Side plate of a tether winch, carrying one drum bearing and the motor. Datum: x from the winch's middle, y rearward from the box's centre, z from the ground, mm. Inner face x100.
- Floor top z11.5: M5 threads x124, y130/260/390; room for M8 bolt tips x124, y160/360.
- Drum axis y352, z150: bearing housing with 48 spigot, four M4 threads on a 59 circle at 45°.
- Motor axis y154.6, z150: 50 pilot, four M5 on a 70 circle at 45°, moving 4 along y to tension a belt.
- Spacer rods, M5 (y, z): (215, 34), (390, 34), (232, 172).
- Threads: M3 (338/366, 100.7); M4 (195/375, 82). Switch, M8 body: (215, 66).
- Hood on z204: M4 threads x124, y130/222. A bulkhead crosses above it at y250.
- Loads: tether 100 N on landing, 194 N on the drum's brake when the stowed aircraft is jolted; 240 N belt, 4 kg drum.
- 100 a year, damp.

Bearing and motor must keep their distance under belt pull, so I put both in one plate: 4 mm 5052, laser-cut, with an outward foot folded at the bottom and a shelf for the hood at the top. The foot is 36 mm wide and runs the plate's full 300 mm. The shelf stops at y = 242 mm, clear of the bulkhead.

The motor's pilot hole and its four screw holes are slots, 4 mm longer than wide along y. Sliding the motor tensions the belt, and no idler is needed. The bearing housing's spigot drops into a 48.3 mm hole.

At 4 mm the plate holds more than five turns of an M4 thread, so housing, guard and sensor are screwed into threads tapped in a jig. Foot and shelf have clinch nuts. Two 9 mm holes in the foot let the vehicle bolts' tips through.

The part in CadQuery (millimetres):

```python
"""Right winch plate."""

import math
import cadquery as cq

CLEAR = {3: 3.4, 4: 4.5, 5: 5.5, 6: 6.6, 8: 9}  # ISO 273 medium
CLINCH_HOLE = {4: 5.4, 5: 6.4}  # self-clinching nuts
T = 1.5  # skin
PLATE_T, PLATE_R = 4, 5  # this plate and its inner bend radius
FOOT_H = 10
FLOOR = FOOT_H + T
BULKHEAD_Y = 250
DRUM_Y = 352
DRUM_Z = 150
WINCH_X, WINCH_FRONT, WINCH_REAR, WINCH_TOP, WINCH_FOOT, WINCH_SCREW_X = 100, 110, 410, 204, 36, 124
WINCH_Y, WINCH_L, WINCH_SCREW_PITCH, WINCH_BOLT_PITCH = (WINCH_FRONT + WINCH_REAR) / 2, WINCH_REAR - WINCH_FRONT, 130, 200  # a rail under each foot takes two of the vehicle's bolts
HOUSING_SPIGOT = 48
HOUSING_SCREW_R = 29.5
BELT_CENTRES = 197.43
MOTOR_Y = DRUM_Y - BELT_CENTRES
MOTOR_SCREW_R = 35
MOTOR_PILOT = 50
BELT_SLACK = 4
READER_R, READER_HOLES = 49.3, 28
WIND_Y = 215
WIND_ROD_Z = 34
PROBE_D = 8
HOME_Z = 66


def circle_of(centre, r, count, start=0):
    angles = [math.radians(start + k * 360 / count) for k in range(count)]
    return [(centre[0] + r * math.cos(a), centre[1] + r * math.sin(a)) for a in angles]


WINCH_FEET = [(WINCH_SCREW_X, WINCH_Y + k * WINCH_SCREW_PITCH) for k in (-1, 0, 1)]
WINCH_BOLTS = [(WINCH_SCREW_X, WINCH_Y + k * WINCH_BOLT_PITCH / 2) for k in (-1, 1)]
HOOD_SCREWS = [(WINCH_SCREW_X, y) for y in (130, 222)]

# places on the side of the plate, as (y, z)
HOUSING_SCREWS = circle_of((DRUM_Y, DRUM_Z), HOUSING_SCREW_R, 4, 45)
TIES = [(WIND_Y, WIND_ROD_Z), (390, WIND_ROD_Z), (232, 172)]
MOTOR_SCREWS = circle_of((MOTOR_Y, DRUM_Z), MOTOR_SCREW_R, 4, 45)
BELT_GUARD_SCREWS = [(y, 82) for y in (195, 375)]
READER_SCREWS = [(DRUM_Y + s * READER_HOLES / 2, DRUM_Z - READER_R) for s in (-1, 1)]

OUT = PLATE_R + PLATE_T  # outer bend radius


def fold(z, up, rear, width, leg):
    """A flange with its bend. z: its outer face; up: 1 at the top of the plate, -1 at the bottom; rear: its rear end."""
    x, bend_z = WINCH_X + OUT, z - up * OUT
    c = math.sqrt(0.5)
    return (
        cq.Workplane("XZ", origin=(0, rear, 0))
        .moveTo(WINCH_X, bend_z)
        .threePointArc((x - c * OUT, bend_z + up * c * OUT), (x, z))
        .lineTo(WINCH_X + leg, z)
        .lineTo(WINCH_X + leg, z - up * PLATE_T)
        .lineTo(x, z - up * PLATE_T)
        .threePointArc((x - c * PLATE_R, bend_z + up * c * PLATE_R), (WINCH_X + PLATE_T, bend_z))
        .close()
        .extrude(width)
    )


shelf = BULKHEAD_Y - 8
side = cq.Workplane("YZ", origin=(WINCH_X, 0, 0))

# the flat of the plate between the bends, with a relief behind the top flange
edge = [
    (WINCH_FRONT, FLOOR + OUT),
    (WINCH_REAR, FLOOR + OUT),
    (WINCH_REAR, WINCH_TOP + 8),
    (DRUM_Y - 24, WINCH_TOP),
    (shelf + PLATE_T, WINCH_TOP),
    (shelf + PLATE_T, WINCH_TOP - OUT - PLATE_T / 2),
    (shelf, WINCH_TOP - OUT - PLATE_T / 2),
    (shelf, WINCH_TOP - OUT),
    (WINCH_FRONT, WINCH_TOP - OUT),
]
plate = side.polyline(edge).close().extrude(PLATE_T)

for (y0, z0), (y1, z1) in [((245, 40), (360, 80)), ((130, 40), (180, 90))]:
    window = (
        side.moveTo((y0 + y1) / 2, (z0 + z1) / 2)
        .rect(y1 - y0, z1 - z0)
        .extrude(PLATE_T)
        .edges("|X")
        .fillet(10)
    )
    plate = plate.cut(window)

for places, d in [
    (TIES, CLEAR[5]),
    ([(DRUM_Y, DRUM_Z)], HOUSING_SPIGOT + 0.3),
    (HOUSING_SCREWS, 4),
    (READER_SCREWS, 3),
    (BELT_GUARD_SCREWS, 4),
    ([(WIND_Y, HOME_Z)], PROBE_D + 0.2),
]:
    plate = plate.cut(side.pushPoints(places).circle(d / 2).extrude(PLATE_T))

for places, d in [([(MOTOR_Y, DRUM_Z)], MOTOR_PILOT + 0.4), (MOTOR_SCREWS, CLEAR[5])]:
    plate = plate.cut(side.pushPoints(places).slot2D(BELT_SLACK + d, d).extrude(PLATE_T))

foot = fold(FLOOR, -1, WINCH_REAR, WINCH_L, WINCH_FOOT)
under = cq.Workplane("XY", origin=(0, 0, FLOOR))
foot = foot.cut(under.pushPoints(WINCH_FEET).circle(CLINCH_HOLE[5] / 2).extrude(PLATE_T))
foot = foot.cut(under.pushPoints(WINCH_BOLTS).circle(CLEAR[8] / 2).extrude(PLATE_T))  # room for the tips of the vehicle's bolts

top = fold(WINCH_TOP, 1, shelf, shelf - WINCH_FRONT, WINCH_FOOT - 2)
top = top.cut(
    cq.Workplane("XY", origin=(0, 0, WINCH_TOP))
    .pushPoints(HOOD_SCREWS)
    .circle(CLINCH_HOLE[4] / 2)
    .extrude(-PLATE_T)
)

result = plate.union(foot).union(top)
```
